Where a motor's coils turn round beyond the stator core, bundles of different phases lie against each other. A barrier must keep them apart. Heights count from the core's end face, radii from the axis.

- The outer bundle covers radius 63 to 70.5 mm, height 4 to 25 mm, over 116°.
- Other phases' bundles lie inside it, up to radius 62.7 mm, at height 16 to 32 mm. Their straight sides rise from the core.
- At each end of its arc the outer bundle has feet that run inward at height 4.5 to 14 mm. Between them 62° is free.
- The next barrier begins 120° on.
- Glass tape 3 mm wide, tied on once the barrier is in, binds the bundles together 20° to each side of the barrier's middle. It passes between two straight sides and crosses radius 63 mm at height 4.9 to 5.8 mm.
- 390 V between phases with inverter pulses; 155 °C; resin dip.

Three go at each end of the motor, 12,000 a year.

The gap between the bundles is 0.3 mm, so the barrier is 0.3 mm film, curved to radius 63 mm. PPSU insulates well at that thickness and stays firm at 155 °C.

The main band runs from 14.5 mm, just above the feet, to 28 mm, which is 3 mm past the outer bundle's top. It covers 118°: 1° more than the bundle at each end, and still 2° short of the next barrier.

Below the band the inner phases' straight sides would still face the outer bundle. A tongue 60° wide therefore reaches down between the feet to 2 mm above the core, with 1° to spare on each side.

The outer bundle begins at 4 mm, so the tongue ends 2 mm past its underside. A plain tongue that stopped at 6 mm, clear of the tape, would leave the bundle's lowest 2 mm facing the straight sides with no film between. The longer tongue has two notches for the tape instead, 4 mm wide and reaching up to 6 mm, 20° to each side of its middle. Like the tape, each notch lies between two straight sides.

Band and tongue form a flat T-shaped blank about 129 mm long, cut with a steel-rule die and then curved hot over a form. It slips in from the end of the motor, and resin bonds it to the coils.

The model, in CadQuery:

```python
"""Phase separator. Lies between one phase's outer end turns and the other phases' inner ones; its tongue reaches down between the coil's feet.

z = 0 is the middle of the core; the end face, from which heights count, lies at z = 100.
"""

import cadquery as cq

STACK_L = 200
SLOTS = 36
FILM_T = 0.3
WEDGE_END_R = 51
COIL_SLOTS = (0, 1, 2, 9, 10, 11)  # three concentric coils make a group
OUTER_TIER_R, OUTER_TIER_Z = (63, 70.5), (4, 25)  # 3.5 clear of the housing
INNER_TIER_R, INNER_TIER_Z = (WEDGE_END_R + 0.5, OUTER_TIER_R[0] - FILM_T), (16, 32)
OUTER_OVERRUN = 3
FOOT_Z = (OUTER_TIER_Z[0] + 0.5, INNER_TIER_Z[0] - 2)  # where the outer coils turn outward
SEPARATOR_Z, SEPARATOR_TONGUE = (OUTER_TIER_Z[0] - 2, FOOT_Z[1] + 0.5, OUTER_TIER_Z[1] + 3), 60  # its tongue, shoulder and top; degrees
NOTCH_W, NOTCH_TOP, NOTCH_AT = 4, 6, (-20, 20)  # for the lacing tape, 3 wide; degrees from the tongue's middle

SLOT_STEP = 360 / SLOTS
COIL_SPAN = COIL_SLOTS[-1] * SLOT_STEP
SEPARATOR_SPAN = COIL_SPAN + 2 * (OUTER_OVERRUN + 1)


def coil_arc(radii, heights, first, last):
    """A strip that runs round the axis, beyond the core's +z end: here the film's band or its tongue."""
    return (
        cq.Workplane("XZ")
        .moveTo(sum(radii) / 2, STACK_L / 2 + sum(heights) / 2)
        .rect(radii[1] - radii[0], heights[1] - heights[0])
        .revolve(last - first, (0, 0, 0), (0, 1, 0))
        .rotate((0, 0, 0), (0, 0, 1), first)
    )


radii = INNER_TIER_R[1], OUTER_TIER_R[0]
separator = coil_arc(radii, SEPARATOR_Z[1:], -SEPARATOR_SPAN / 2, SEPARATOR_SPAN / 2).union(
    coil_arc(radii, SEPARATOR_Z[:2], -SEPARATOR_TONGUE / 2, SEPARATOR_TONGUE / 2)
)

notch = (
    cq.Workplane("XY")
    .box(4, NOTCH_W, NOTCH_TOP, centered=(True, True, False))
    .translate((OUTER_TIER_R[0], 0, STACK_L / 2))
)
for at in NOTCH_AT:
    separator = separator.cut(notch.rotate((0, 0, 0), (0, 0, 1), at))

result = separator
```
